Outer right wing of a 3.5 kg drone, y 300 to 635; 30 a year. Millimetres: x forward, y outboard, z up.

- Inboard: chord 276, nose x 22. The inner wing has slots 57 × 14 (x -57 to 0) and 46 × 17 (x -129 to -83), 8 deep, and a 9 mm hole for the servo's lead at x -156, z 122.5. Tubes of 16 mm (x -70, z 126.5) and 10 mm (x -140, z 124.5) end at y 400 and 440.
- Boom: 20 mm tube, y 325, z 98, with a 3 mm locating hole on top at x -16 and a 30 × 7 slot for the motors' plugs at x -46.5. Clamps at x -16 and -89, M3 screws 15 either side. Rotors at x ±475 lift 20 N each; their two 12 × 5 plugs meet at x -46.5.
- Elevon: 3 mm hinge rod from (-182, 327) to (-257, 629), 40° up, 25° down. Servo 30 × 30 × 10, output 66 ahead of the hinge, 190 along it.
- Tip: chord 170, nose x -140. Winglet socket 36.3 × 7.3, 18.3 deep, at x -216, z 124; M3 from below at y 644.

Two rotors hang on this panel, so the boom decides its structure. With only the front one pulling 20 N, the front clamp position takes 20 × 564 / 73 = 155 N upward and the rear one 135 N downward. I put a saddle there that the boom presses into, 28 × 38 mm, and a second one at the rear clamp. Two 2 mm ribs stand over the saddles, in line with the clamp screws. A reamed hole takes a 3 mm dowel that fixes the boom's angle.

The panel is sintered PA12 with a 0.85 mm skin. Tubes run in sleeves on shear webs, and the spigots are 0.1 mm smaller than their slots all round for adhesive.

Behind, a round cove leaves 0.7 mm to the elevon's nose. The hinge rod runs in brass bushes at both ends and in a middle knuckle. The servo's posts are webbed to a box that reaches from skin to skin.

A 36 × 18 × 7 mm tongue carries the winglet. Holes between the ribs let the powder out.

CAD program (CadQuery, mm):

```python
"""Right outer wing, drawn as the left one and mirrored. Here y points to the left wing, so the part lies at negative y."""

import math
import cadquery as cq

BOOM_Y = 325
BOOM_Z = 98
WING_TOP, WING_BOTTOM = (1, (18, 24, 17, 10, 6)), (1, (10, 9.5, 8.5, 10, 7))  # reflexed, 11% thick
WING_Z, TRAILING_EDGE = 122, 1.2
KINK_Y, TIP_Y = 300, 635
KINK_ROW = (KINK_Y, 22, -254, 0, 0, 21, 10)
TIP_ROW = (TIP_Y, -140, -310, -3, 3, 12, 6)  # 2 degrees of washout
BODY_WALL, WING_WALL = 1.0, 0.85
END_RIB = 1.5
RIB = 1
PLAY = 0.15
LEAD_IN = 0.5
BULKHEAD = 1.2
INSERT_D = 4
INSERT_L = 5
BOSS_D = 9
JOINERS = [(-70, 126.5, 16, 14, 400), (-140, 124.5, 10, 8, 440)]
REAM_PLAY = 0.05
POCKET_SPARE = 3
KINK_SLOTS, SPIGOT, SPIGOT_WALL, SPIGOT_PLAY = [(-57, 0), (-129, -83)], 8, 1.2, 0.1  # the outer panel's spigots enter these slots
TONGUE_X = -216
TONGUE_Z = 124
TONGUE = (36, 18, 7)
TIP_SCREW_Y = 644
TONGUE_BLOCK = 8
OUTER_RIBS_Y = (440, 565)
LEAD_X, LEAD_Z, LEAD_HOLE, LEAD_SLOT = -156, 122.5, 9, (10, 5.5)  # the servo lead's way, wide enough for its plug
MR30_WIDE, MR30_HIGH, MR30_SOCKET, MR30_PLUG = 12, 5, 11, 8
POCKET_WALL = 1.2
NOTCH_Y = (327, 629)
HINGE_X = (-182, -257)
HINGE_ROD, COVE_GAP, COVE_LIP, KNUCKLE_Y, KNUCKLE_W = 3, 0.7, 4.5, 150, 6
HINGE_ROD_FROM = -8.2
BUSH_SEAT = 4.2
BUSH_DEEP = 4.5
HORN_Y = 190
SERVO_X, SERVO_Z, SERVO_CASE, SERVO_AXIS, SERVO_NECK = 66, 1.5, (30, 10, 30), 7, 4
SERVO_LUG = 3.5
SERVO_LUG_T = 2
COVER_X, COVER_Y, COVER_SEAT, COVER_RIM = (29, 87), (146, 204), (7, 10.5), 5
LEAD_OUT = (50, 128)
LEAD_IN_AT = (-160, 352)
BOOM_D = 20
BOOM_SLOT_X = -46.5
BOOM_PLUG_PITCH, BOOM_SOCKET_Z = 13.5, 111  # the motors' plugs stand in the slot, so no lead touches its edge or hangs outside
CLAMPS_X = (-16, -89)
CLAMP_L = 34
CLAMP_W = 38
CLAMP_TOP = 4
CLAMP_SCREW_Y = 15
SADDLE_L, SADDLE_RIB, SADDLE_HOLE = 28, 2, 14
POWDER_X, POWDER_HOLE = -120, 8  # lets the powder out from between the ribs over the saddles
DOWEL = (3, 10)
DOWEL_Z = 105.5
SADDLE_Z = BOOM_Z + CLAMP_TOP
UP = (True, True, False)
FAR = 400


def ordinate(shape, u):
    power, weights = shape
    return math.sqrt(u) * (1 - u) ** power * sum(w * math.comb(4, k) * u**k * (1 - u) ** (4 - k) for k, w in enumerate(weights))


def fullest(shape):
    return max(ordinate(shape, k / 200) for k in range(201))


def height(row, u, side):
    """The upper (1) or lower (-1) surface above WING_Z, at u of the row's chord."""
    nose, tail, over, under = row[3:]
    wing, size = (WING_TOP, over) if side > 0 else (WING_BOTTOM, under)
    half = size * ordinate(wing, u) / fullest(wing)
    return nose + (tail - nose) * u + side * (half + u * TRAILING_EDGE / 2)


def between(a, b, t):
    return tuple(p + (q - p) * t for p, q in zip(a, b))


def skin_z(x, y, side):
    """The height of the skin over a point of the plan."""
    row = between(KINK_ROW, TIP_ROW, (y - KINK_Y) / (TIP_Y - KINK_Y))
    return WING_Z + height(row, (row[1] - x) / (row[1] - row[2]), side)


def camber_z(x, y):
    return (skin_z(x, y, 1) + skin_z(x, y, -1)) / 2


def thickness(x, y):
    return skin_z(x, y, 1) - skin_z(x, y, -1)


def spaced(turn):
    """Stations along a chord, close at the nose and again toward the tail."""
    sweep = 0.85 * math.pi
    return (1 - math.cos(sweep * turn)) / (1 - math.cos(sweep))


def surface(row, turn):
    """A point of a row's section; turn runs from -1 (tail, below) over the nose to 1."""
    u = spaced(turn)
    return cq.Vector(row[1] + (row[2] - row[1]) * u, row[0], WING_Z + height(row, u, 1 if turn > 0 else -1))


def section(row, wall=0.0, last=1.0):
    """The row's outline or, with a wall, that of the room inside, as far as turn last."""
    points = []
    for turn in (last * n / 14 for n in range(-14, 15)):
        point = surface(row, turn)
        if wall:
            along = surface(row, turn + 0.002) - surface(row, turn - 0.002)
            inward = along.cross(cq.Vector(0, 1, 0)).normalized()
            normal = along.cross(surface(TIP_ROW, turn) - surface(KINK_ROW, turn)).normalized()
            point = point + inward * (wall / abs(normal.dot(inward)))
        points.append(point)
    curve = cq.Edge.makeSpline(points, parameters=list(range(len(points))))
    # lower and upper skin part at the leading edge
    return cq.Wire.assembleEdges([curve.trim(0, 14), curve.trim(14, 28), cq.Edge.makeLine(points[-1], points[0])])


def lofted(wall=0.0, last=1.0):
    return cq.Workplane(obj=cq.Solid.makeLoft([section(row, wall, last) for row in (KINK_ROW, TIP_ROW)], True))


def across(y):
    """The plane of a rib: sketch x and y are the aircraft's x and z, and it faces the right wing."""
    return cq.Workplane("XZ", origin=(0, y, 0))


def on(location):
    return cq.Workplane(cq.Plane(location))


def seat_plane(seat):
    """The servo cover's seat; its origin lies over x = 0."""
    (x0, z0), (x1, z1) = seat
    slope = (z1 - z0) / (x1 - x0)
    return cq.Plane(origin=(0, 0, z0 - slope * x0), xDir=(1, 0, slope), normal=(-slope, 0, 1))


def drilled(location, d, depth):
    """A hole down from the location with a lead-in, as a tool to cut with."""
    profile = [(0, 0.1), (0, -depth), (d / 2, -depth), (d / 2, -LEAD_IN), (d / 2 + LEAD_IN + 0.1, 0.1)]
    tool = cq.Workplane("XZ").polyline(profile).close().revolve(360, (0, 0, 0), (0, 1, 0))
    return cq.Workplane(obj=tool.val().moved(location))


def rib_slot(sketch, y, rear, front, rim=3.5, grow=0.0):
    """Draws a lightening hole for the rib at y."""
    high = min(thickness(rear, y), thickness(front, y)) - 2 * rim
    a, b = [(x, camber_z(x, y)) for x in (rear + high / 2, front - high / 2)]
    wide = high + 2 * grow
    angle = math.degrees(math.atan2(b[1] - a[1], b[0] - a[0]))
    return sketch.pushPoints([between(a, b, 0.5)]).slot2D(math.dist(a, b) + wide, wide, angle)


HINGE_ENDS = [cq.Vector(x, y, camber_z(x, y)) for x, y in zip(HINGE_X, NOTCH_Y)]
HINGE_WAY, HINGE_L = (HINGE_ENDS[1] - HINGE_ENDS[0]).normalized(), (HINGE_ENDS[1] - HINGE_ENDS[0]).Length
HINGE_ACROSS = HINGE_WAY.cross(cq.Vector(0, 0, 1))
HINGE = cq.Location(cq.Plane(HINGE_ENDS[0], HINGE_ACROSS, HINGE_ACROSS.cross(HINGE_WAY)))
COVER_PLANE = seat_plane(tuple(zip(COVER_X, COVER_SEAT)))
COVER_MID, COVER_SIZE = (sum(COVER_X) / 2, sum(COVER_Y) / 2), (COVER_X[1] - COVER_X[0], COVER_Y[1] - COVER_Y[0])
COVER = HINGE * cq.Location(COVER_PLANE) * cq.Location((*COVER_MID, 0))
COVER_SCREWS = [(a * (COVER_SIZE[0] / 2 - COVER_RIM), b * (COVER_SIZE[1] / 2 - COVER_RIM)) for a in (1, -1) for b in (1, -1)]
SERVO_MID = (SERVO_X + SERVO_AXIS - SERVO_CASE[0] / 2, HORN_Y - SERVO_NECK - SERVO_CASE[2] / 2)
SERVO_SCREWS = [(SERVO_MID[0] + side * (SERVO_CASE[0] / 2 + SERVO_LUG), SERVO_MID[1]) for side in (1, -1)]
SERVO_SEAT = HINGE * cq.Location((0, 0, SERVO_Z - SERVO_LUG_T / 2))
WING_BUSHES = [
    cq.Location((0, y, 0), (-90 * mouth, 0, 0))
    for y, mouth in ((-BUSH_DEEP, 1), (KNUCKLE_Y + KNUCKLE_W / 2 - BUSH_DEEP, 1), (HINGE_L + BUSH_DEEP, -1))
]


def nose_radius(y):
    """Half the wing's thickness on the hinge line, y along it."""
    root, tip = (thickness(p.x, p.y) / 2 for p in HINGE_ENDS)
    return root + (tip - root) * y / HINGE_L


def rib(y, thick):
    return cq.Workplane(origin=(-100, y, WING_Z)).box(2 * FAR, thick, 100)


def rib_holes(y, *slots):
    depth = END_RIB + 0.5
    sketch = across(y + depth)
    for slot in slots:
        sketch = rib_slot(sketch, y, *slot)
    return sketch.extrude(2 * depth)


def kink_slots(grow, start, end):
    """The slots in the ribs where the panels meet, grown all round, between two values of y."""
    sketch = across(end)
    for slot in KINK_SLOTS:
        sketch = rib_slot(sketch, KINK_Y, *slot, grow=grow)
    return sketch.extrude(end - start)


def hinge_cone(grow):
    """The elevon's round nose, grown by a gap, along the hinge."""
    start, end = -20, HINGE_L + 20
    cone = cq.Solid.makeCone(nose_radius(start) + grow, nose_radius(end) + grow, end - start)
    return cq.Workplane(obj=cone.moved(HINGE * cq.Location((0, start, 0), (-90, 0, 0))))


def notch(grow):
    """All that lies behind the cove between boom and winglet."""
    behind = on(HINGE * cq.Location((COVE_LIP + grow - 60, HINGE_L / 2, 0))).box(120, FAR, 60)
    span = cq.Workplane(origin=(-200, sum(NOTCH_Y) / 2, WING_Z)).box(FAR, NOTCH_Y[1] - NOTCH_Y[0] + 4 * grow, 100)
    return hinge_cone(COVE_GAP + grow).union(behind).intersect(span)


def cover_prism(grow, drop=0.0, length=20):
    outline = cq.Sketch().rect(COVER_SIZE[0] + 2 * grow, COVER_SIZE[1] + 2 * grow).vertices().fillet(COVER_RIM + grow)
    return on(COVER * cq.Location((0, 0, -drop))).placeSketch(outline).extrude(length)


def servo_box():
    """Walls from skin to skin round the servo, and webs that tie its two posts to them."""
    box = cover_prism(BODY_WALL, length=-30).cut(cover_prism(0, length=-30))
    for (x, y), wall in zip(SERVO_SCREWS, COVER_X[::-1]):
        box = (
            box.union(on(SERVO_SEAT).pushPoints([(x, COVER_MID[1])]).rect(BULKHEAD, COVER_SIZE[1] + BODY_WALL).extrude(-30))
            .union(on(SERVO_SEAT).pushPoints([((x + wall) / 2, y)]).rect(abs(wall - x) + 2 * BODY_WALL, SADDLE_RIB).extrude(-30))
            .union(on(SERVO_SEAT).pushPoints([(x, y)]).circle(2.9).extrude(-30))
        )
    return box


def make_left_outer_wing():
    clamp_screws = [(x, BOOM_Y + side * CLAMP_SCREW_Y) for x in CLAMPS_X for side in (1, -1)]
    saddle_hole = cq.Location((BOOM_SLOT_X, BOOM_Y - CLAMP_SCREW_Y, camber_z(BOOM_SLOT_X, BOOM_Y)), (90, 0, 0))
    socket_block = (
        cq.Workplane(origin=(BOOM_SLOT_X, BOOM_Y, BOOM_SOCKET_Z))
        .rect(BOOM_PLUG_PITCH + MR30_WIDE + 2 * (PLAY + POCKET_WALL), MR30_HIGH + 2 * (PLAY + POCKET_WALL))
        .extrude(MR30_PLUG)
        .edges("|Z")
        .fillet(POCKET_WALL)
    )

    # saddles for the boom
    saddles = (
        cq.Workplane(origin=(0, 0, SADDLE_Z))
        .pushPoints([(x, BOOM_Y) for x in CLAMPS_X])
        .rect(SADDLE_L, CLAMP_W)
        .extrude(WING_Z - SADDLE_Z)
        .edges("|Z")
        .fillet(7)
    )
    # tongue for the winglet
    tongue = (
        across(TIP_Y)
        .pushPoints([(TONGUE_X, TONGUE_Z)])
        .rect(TONGUE[0], TONGUE[2])
        .extrude(-TONGUE[1])
        .faces(">Y")
        .edges()
        .chamfer(0.8)
    )
    spigots = kink_slots(-SPIGOT_PLAY, KINK_Y - SPIGOT, KINK_Y).faces("<Y").edges().chamfer(LEAD_IN)
    skin = lofted().union(saddles).union(tongue).union(spigots).union(socket_block)

    frame = rib(KINK_Y, 2 * END_RIB)
    for y, thick in [*[(y, RIB) for y in OUTER_RIBS_Y], (TIP_Y, 2 * END_RIB)]:
        frame = frame.union(rib(y, thick))
    for side in (1, -1):  # ribs over the saddles
        frame = frame.union(
            cq.Workplane(origin=(-50, BOOM_Y + side * CLAMP_SCREW_Y, WING_Z)).box(2 * (-50 - JOINERS[1][0]), SADDLE_RIB, 100)
        )
    # flange round the motor leads' hole
    frame = frame.union(on(saddle_hole).cylinder(2 * SADDLE_RIB, SADDLE_HOLE / 2 + SADDLE_RIB))
    frame = frame.union(socket_block)
    # boss of the dowel
    frame = frame.union(cq.Workplane(origin=(CLAMPS_X[0], BOOM_Y, DOWEL_Z)).circle(BOSS_D / 2).extrude(DOWEL[1] + 2))
    for x, z, d, _, half in JOINERS:  # sleeves for the joiner tubes, each on a shear web
        end = half + POCKET_SPARE + END_RIB
        frame = frame.union(across(end).pushPoints([(x, z)]).circle(d / 2 + PLAY + WING_WALL).extrude(end - KINK_Y))
        frame = frame.union(across(end).pushPoints([(x, z)]).rect(WING_WALL, 60).extrude(end - KINK_Y))
    frame = frame.union(notch(WING_WALL))  # rear spar
    # block from skin to skin behind the tongue
    frame = frame.union(cq.Workplane(origin=(TONGUE_X, TIP_Y, TONGUE_Z)).box(TONGUE[0], 2 * TONGUE_BLOCK, 100))
    for y in (-3, HINGE_L + 2):  # bearings of the hinge rod
        frame = frame.union(on(HINGE * cq.Location((0, y, 0), (90, 0, 0))).cylinder(16, BUSH_SEAT / 2 + 1.4))
    frame = (
        frame.union(cover_prism(BODY_WALL, BULKHEAD))
        .union(servo_box())
        .union(on(COVER).pushPoints(COVER_SCREWS).circle(2.9).extrude(-30))
    )

    # middle knuckle
    knuckle_d = 2 * nose_radius(KNUCKLE_Y) - 2
    knuckle = (
        on(HINGE * cq.Location((0, KNUCKLE_Y + KNUCKLE_W / 2, 0), (90, 0, 0)))
        .pushPoints([(5, 0)])
        .slot2D(10 + knuckle_d, knuckle_d)
        .extrude(KNUCKLE_W)
    )
    cuts = notch(0).cut(knuckle)
    cuts = cuts.union(
        on(HINGE * cq.Location((0, HINGE_ROD_FROM - 0.3, 0), (-90, 0, 0))).cylinder(FAR, HINGE_ROD / 2 + PLAY, centered=UP)
    )
    for seat in WING_BUSHES:
        cuts = cuts.union(on(HINGE * seat).cylinder(BUSH_DEEP + 1, BUSH_SEAT / 2, centered=UP))
    cuts = cuts.union(cover_prism(2 * PLAY))
    # for the servo's lead
    cuts = cuts.union(
        on(HINGE * cq.Location((LEAD_OUT[0], COVER_Y[0] + 2 * BODY_WALL, SERVO_Z), (90, 0, 0)))
        .slot2D(*LEAD_SLOT)
        .extrude(4 * BODY_WALL)
    )
    # opening of the servo pocket
    cuts = cuts.union(
        on(COVER)
        .rect(COVER_SIZE[0] - 7, COVER_SIZE[1] - 7)
        .extrude(-BULKHEAD - 0.5)
        .cut(on(COVER).pushPoints(COVER_SCREWS).circle(3.2).extrude(-BULKHEAD - 0.5))
    )
    for seat, screws in ((COVER, COVER_SCREWS), (SERVO_SEAT, SERVO_SCREWS)):
        cuts = cuts.union(on(seat).pushPoints(screws).circle(0.85).extrude(-5.9))  # pilot holes for 2.2 tapping screws
    cuts = cuts.union(
        across(KINK_Y + END_RIB + 0.5).pushPoints([(LEAD_X, LEAD_Z)]).circle(LEAD_HOLE / 2).extrude(2 * END_RIB + 1)
    )
    cuts = cuts.union(kink_slots(-SPIGOT_PLAY - SPIGOT_WALL, KINK_Y - SPIGOT - 1, KINK_Y + END_RIB + 1))
    cuts = cuts.union(on(saddle_hole).cylinder(3 * SADDLE_RIB, SADDLE_HOLE / 2))
    cuts = cuts.union(
        on(cq.Location((POWDER_X, BOOM_Y, camber_z(POWDER_X, BOOM_Y)), (90, 0, 0))).cylinder(
            2 * (CLAMP_SCREW_Y + SADDLE_RIB), POWDER_HOLE / 2
        )
    )
    # the room for the bonded sockets; it reaches both ways from the mating face
    cuts = cuts.union(
        cq.Workplane(origin=(BOOM_SLOT_X, BOOM_Y, BOOM_SOCKET_Z))
        .rarray(BOOM_PLUG_PITCH, 1, 2, 1)
        .box(MR30_WIDE + 2 * PLAY, MR30_HIGH + 2 * PLAY, 2 * MR30_SOCKET)
    )
    cuts = cuts.union(
        cq.Workplane(origin=(CLAMPS_X[0], BOOM_Y, DOWEL_Z)).circle((DOWEL[0] + REAM_PLAY) / 2).extrude(DOWEL[1])
    )
    cuts = (
        cuts.union(rib_holes(OUTER_RIBS_Y[0], (-128, -68), (-190, -152)))
        .union(rib_holes(OUTER_RIBS_Y[1], (-215, -125)))
        .union(rib_holes(TIP_Y, (-190, -160)))
    )
    for x, z, d, _, half in JOINERS:
        mouth = cq.Location((x, KINK_Y, z), (90, 0, 0))
        cuts = cuts.union(drilled(mouth, d + 2 * PLAY, half + POCKET_SPARE - KINK_Y))
        cuts = cuts.union(drilled(mouth, d / 2, half + POCKET_SPARE + END_RIB + 1 - KINK_Y))  # lets the powder out
    for x in CLAMPS_X:
        cuts = cuts.union(on(cq.Location((x, BOOM_Y, BOOM_Z), (0, 90, 0))).cylinder(CLAMP_L, BOOM_D / 2))
    for x, y in clamp_screws:
        cuts = cuts.union(drilled(cq.Location((x, y, SADDLE_Z), (180, 0, 0)), INSERT_D, INSERT_L + 1.5))
    cuts = cuts.union(
        drilled(cq.Location((TONGUE_X, TIP_SCREW_Y, TONGUE_Z - TONGUE[2] / 2), (180, 0, 0)), INSERT_D, TONGUE[2] + 1)
    )
    # holes in the lower skin for the servo lead
    lead_out = (HINGE * cq.Location((*LEAD_OUT, 0))).toTuple()[0][:2]
    cuts = cuts.union(
        cq.Workplane(origin=(0, 0, WING_Z)).pushPoints([LEAD_IN_AT, lead_out]).slot2D(*LEAD_SLOT).extrude(-13)
    )

    # a skin that is hollow but for the frame printed inside it, less the cuts
    hollow = lofted(WING_WALL, last=0.91).cut(frame)
    return skin.cut(hollow).cut(cuts)


left = make_left_outer_wing()

result = left.mirror("XZ")
```
